This cover closes the pocket under a floor scrubber's plastic tank where the vacuum motor hangs, and lets the motor's cooling air in and out. Seen from above with the motor's axis as datum, x to the rear and y to the right, the pocket's mouth is about 120 mm in radius with a lobe of 54 mm round a 44 mm exhaust hose at (−170, −52); six M5 inserts lie on 140 mm radius at −110°, −45°, 45° and 125°, and 74 mm from the hose at 110° and 245°, and their places scatter by 1 %. Air enters the motor inside a foam ring of 100 mm outside and 58 mm bore and leaves outside it, the leads need a 20 mm grommet at (30, −70), only 6 mm is free below the tank, and 1,500 are made yearly.

With 6 mm of height, the cover has to be a flat sheet. I take 2 mm aluminium 5052, laser-cut and powder-coated; a button head of 2.75 mm on it still leaves about 1 mm free.

The outline follows the pocket's mouth with a land of about 30 mm all round, which takes the screws. Their holes are slots of 10 × 6 mm that point to the middle of the pattern. An M5 screw can move 2.5 mm each way in them, while 1 % of the roughly 194 mm to the farthest insert is 1.9 mm.

Five slots, 7 mm wide, lie inside the foam ring's bore and let in cool air through about 1,500 mm². Nine radial slots in a half ring, 67 to 97 mm from the axis, let the warm air out through about 2,000 mm². The foam ring between the groups keeps warm air from going round again inside the pocket. Below the sheet nothing parts the two groups, which lie only about 39 mm from each other, so the motor can draw some warm air back in; how warm it gets in a long run is still to be measured. The hose has a 44.5 mm hole.

The model, in CadQuery:

```python
"""Vacuum cover. Dry cooling air comes in under the motor's end and leaves by the half ring of slots; the wet air has its own hose."""

import math
import cadquery as cq


def sin(degrees):
    return math.sin(math.radians(degrees))


def cos(degrees):
    return math.cos(math.radians(degrees))


VAC_POCKET_R = 102
VAC_LOBE_R = 36
EXHAUST_AT = (-170, -52, -44)
VAC_COVER_LAP, VAC_COVER_T, VAC_LEAD_AT = 48, 2, (30, -70)
SHRINK_SLOT = (10, 6)
VAC_COVER_HOLES = [*[(140 * cos(a), 140 * sin(a)) for a in (-110, -45, 45, 125)], *[(EXHAUST_AT[0] + 74 * cos(a), EXHAUST_AT[1] + 74 * sin(a)) for a in (110, 245)]]
HOSE_D = 44
GROMMET_D = 20


def egg(r, lobe, lobe_r):
    """The hull of a circle about the origin and a smaller one about the point lobe."""
    way = math.degrees(math.atan2(lobe[1], lobe[0]))
    spread = math.degrees(math.acos((r - lobe_r) / math.hypot(*lobe)))
    big, small = [[(centre[0] + radius * cos(way + a), centre[1] + radius * sin(way + a)) for a in (-spread, middle, spread)] for centre, radius, middle in (((0, 0), r, 180), (lobe, lobe_r, 0))]
    return (
        cq.Workplane("XY")
        .moveTo(*small[0])
        .threePointArc(small[1], small[2])
        .lineTo(*big[2])
        .threePointArc(big[1], big[0])
        .close()
    )


def pocket_plan(by):
    """Round the vacuum motor and its exhaust hose."""
    return egg(VAC_POCKET_R + by, EXHAUST_AT[:2], VAC_LOBE_R + by)


cover = pocket_plan(VAC_COVER_LAP).extrude(VAC_COVER_T)

middle = [sum(values) / len(VAC_COVER_HOLES) for values in zip(*VAC_COVER_HOLES)]
for x, y in VAC_COVER_HOLES:
    angle = math.degrees(math.atan2(y - middle[1], x - middle[0]))
    cover = cover.pushPoints([(x, y)]).slot2D(*SHRINK_SLOT, angle).cutThruAll()

for y, length in ((-20, 36), (-10, 50), (0, 54), (10, 50), (20, 36)):
    cover = cover.pushPoints([(0, y)]).slot2D(length, 7).cutThruAll()

cover = cover.polarArray(82, -30, 20, 9, fill=False).slot2D(30, 8).cutThruAll()

for centre, d in ((VAC_LEAD_AT, GROMMET_D), (EXHAUST_AT[:2], HOSE_D + 0.5)):
    cover = cover.pushPoints([centre]).circle(d / 2).cutThruAll()

result = cover
```
